Design the right-hand side member of a sausage stuffer's frame. It ties the meat container's pin to the gear unit above. Heights are from the top of the base; depth is from the middle; "out" is from the inner face.

- Base: two M8 bolts, 26 mm out, 51 mm to front and rear.
- Container pins, M10: heights 111 and 342 mm, at the middle. The lower one carries 3.6 kN downward, 5.5 mm inside the inner face. Round it a 3 mm plate, 28 mm wide, is spot-welded to the inner face and stiffens the sheet.
- Gear unit, against the inner face: M8 bolts at 437 and 524 mm, at the middle.
- Two 14 mm shafts pass through, at 455.6 mm (middle) and 491 mm (22.6 mm to the rear). Their bushes, 24 and 32 mm outside, end at the inner face and must not creep out.
- Gear cover, 140 mm deep, top at 540 mm: M4 screws at 436 and 527 mm, 58 mm to front and rear.
- Above 250 mm, a crank sweeps 33 mm out.
- Wet and salty; 2,000 a year.

The pull itself is small for a sheet this wide; its offset is what matters. A flat 2 mm sheet, 140 mm wide, would bend at up to 3,600 x 6.5 / 93 = 250 MPa, more than soft 304 stands. Flanges 21 mm wide along both edges bring that down to about 60 MPa, and they stay inside the crank's sweep. The sheet close round the lower pin remains the spot to test.

I make it from 2 mm 304, laser cut and bent on the brake. The foot is bent out from the same sheet, between the flanges. It is narrower than the web, 128 mm, and relief slots at its ends keep its bend from tearing into the flange bends.

The shaft holes are 15 mm: they clear the shafts, yet the web still covers the ends of both bushes. The gear unit's holes are a close 8.4 mm, because they place the drive. The foot's are 9 mm and take up the error.

The part in CadQuery (millimetres):

```python
"""Right upright."""

from math import sqrt
import cadquery as cq

BASE_H = 25
FOOT_BOLT_X, FOOT_BOLT_Y = 118, 51
UPRIGHT_T, UPRIGHT_R = 2, 2
UPRIGHT_X, UPRIGHT_Y, TOP_Z = 92, 70, 565  # inner face, half depth, top edge
FLANGE_W, FLANGE_CORNER = 21, 4
FOOT_W, FOOT_Y, RELIEF_H = 43, 64, 6
PIVOT_Z, CATCH_Z = 136, 367  # lower and upper cylinder pins
SEAT_BOLT_Z = (462, 549)
M4_CLEAR, M8_CLOSE, M8_CLEAR, M10_CLEAR, SHAFT_CLEAR = 4.5, 8.4, 9, 11, 15
COVER_SCREW_Y = 58
SIDE_SCREW_Z = (461, 552)
SHIFT = 0.3
RACK_M, GEAR_M, PINION_TEETH, GEAR_TEETH = 2, 1.5, 13, 43
RACK_FLAT = 11  # from the middle to the tooth tips of the gear unit's rack; it helps to place the shafts
PITCH_LINE = RACK_FLAT - RACK_M
FAST_Y, FAST_Z = PITCH_LINE + RACK_M * (PINION_TEETH / 2 + SHIFT), 516
SHAFT_DROP = sqrt((GEAR_M * (PINION_TEETH + GEAR_TEETH) / 2) ** 2 - FAST_Y ** 2)
SLOW_Z = FAST_Z - SHAFT_DROP


def upright_holes(shafts):
    """(y, z, diameter) of the holes in an upright's web."""
    holes = [(0, z, M10_CLEAR) for z in (PIVOT_Z, CATCH_Z)] + [(0, z, M8_CLOSE) for z in SEAT_BOLT_Z]
    holes += [(y, z, M4_CLEAR) for y in (-COVER_SCREW_Y, COVER_SCREW_Y) for z in SIDE_SCREW_Z]
    if shafts:
        holes += [(FAST_Y, FAST_Z, SHAFT_CLEAR), (0, SLOW_Z, SHAFT_CLEAR)]
    return [(y, z - BASE_H, d) for y, z, d in holes]


shafts = True

corner = UPRIGHT_T + UPRIGHT_R
web = UPRIGHT_Y - corner
height = TOP_Z - BASE_H
centered = (False, True, False)

# web and flanges
channel_inside = (
    cq.Workplane("XY", origin=(UPRIGHT_T, 0, 0))
    .box(FLANGE_W - UPRIGHT_T, 2 * (UPRIGHT_Y - UPRIGHT_T), height, centered=centered)
    .edges("|Z and <X").fillet(UPRIGHT_R)
)
upright = (
    cq.Workplane("XY")
    .box(FLANGE_W, 2 * UPRIGHT_Y, height, centered=centered)
    .edges("|Z and <X").fillet(corner)
    .cut(channel_inside)
    .edges(">X and >Z").fillet(FLANGE_CORNER)
)

# room and reliefs for the foot's bend
room = cq.Workplane("YZ").rect(2 * web, 2 * corner).extrude(UPRIGHT_T)
reliefs = (
    cq.Workplane("YZ")
    .rarray(web + FOOT_Y, 1, 2, 1)
    .slot2D(2 * RELIEF_H, web - FOOT_Y, 90)
    .extrude(UPRIGHT_T)
)
upright = upright.cut(room).cut(reliefs)

# foot
foot_inside = (
    cq.Workplane("XY", origin=(UPRIGHT_T, 0, UPRIGHT_T))
    .box(FOOT_W - UPRIGHT_T, 2 * FOOT_Y, RELIEF_H - UPRIGHT_T, centered=centered)
    .edges("<X and <Z").fillet(UPRIGHT_R)
)
foot = (
    cq.Workplane("XY")
    .box(FOOT_W, 2 * FOOT_Y, RELIEF_H, centered=centered)
    .edges("<X and <Z").fillet(corner)
    .cut(foot_inside)
    .edges("|Z and >X").fillet(UPRIGHT_T)
)
foot_holes = (
    cq.Workplane("XY", origin=(FOOT_BOLT_X - UPRIGHT_X, 0, 0))
    .pushPoints([(0, -FOOT_BOLT_Y), (0, FOOT_BOLT_Y)])
    .circle(M8_CLEAR / 2)
    .extrude(UPRIGHT_T)
)
upright = upright.union(foot.cut(foot_holes))

for y, z, d in upright_holes(shafts):
    upright = upright.cut(cq.Workplane("YZ").center(y, z).circle(d / 2).extrude(UPRIGHT_T))

result = upright
```
